- What it does: gives a welded oil tank a threaded port. One tank has three, for a suction hose tail, a sight glass and a drain plug.
- The tank's wall is 3 mm mild steel; its outer face is the datum. The hole in it is cut to suit.
- The bought fittings have M36 x 1.5 threads 14 mm long and seal under a hexagon 46 mm across flats.
- The lowest port is centred 30 mm above the tank's base plate, which sticks out past the wall.
- Load: less than 0.1 bar of oil, and the torque of a large spanner.
- Hydraulic oil inside, at up to about 60 °C.
- 120 a year.

A 3 mm wall would hold two turns of a 1.5 mm thread, too few for a fitting tightened with a large spanner. A welded socket gives the full 14 mm.

It is turned from S235 bar, which welds to the tank without trouble. The bore is threaded M36 x 1.5 over the whole 30 mm length. A 46 mm spigot, 10 mm long, drops into the wall and centres the socket for welding. The 54 mm collar behind it rests on the wall's outer face, sets the depth and takes the weld.

The collar stands out 20 mm, so a fitting's thread ends inside it and the hexagon stays clear of the weld. Its end face is 9 mm wide, less a 1 mm chamfer, which is more than the 5 mm that the hexagon covers at its flats. With a radius of 27 mm the collar passes 3 mm above the base plate at the lowest port. A 3 mm fillet round the collar fills that gap, and no torch reaches into it. Welding this socket before the base plate goes on doesn't help: the plate's seam would have to change to the inside below it, and oil would creep past the change under the wall's edge. The designer of the tank's wall is therefore asked to raise the hole for the lowest port by 15 mm, from 30 to 45 mm above the base plate. That leaves 18 mm below the collar, enough to run both seams from outside, but about 3.6 litres more oil stay in the tank when it is drained. The socket itself is the same at either height, so one drawing still serves all three ports.

The model, in CadQuery:

```python
"""Tank socket. Takes the suction hose at the back, and the sight glass and the drain plug at the front."""

import cadquery as cq

SUCTION_D = 46
SUCTION_THREAD = 36

result = (
    cq.Workplane("XY")
    .circle(54 / 2)
    .extrude(20)
    .faces(">Z")
    .edges()
    .chamfer(1)
    .faces("<Z")
    .workplane()
    .circle(SUCTION_D / 2)
    .extrude(10)
    .faces("<Z")
    .edges()
    .chamfer(1)
    .faces("<Z")
    .workplane()
    .hole(SUCTION_THREAD)
)
```
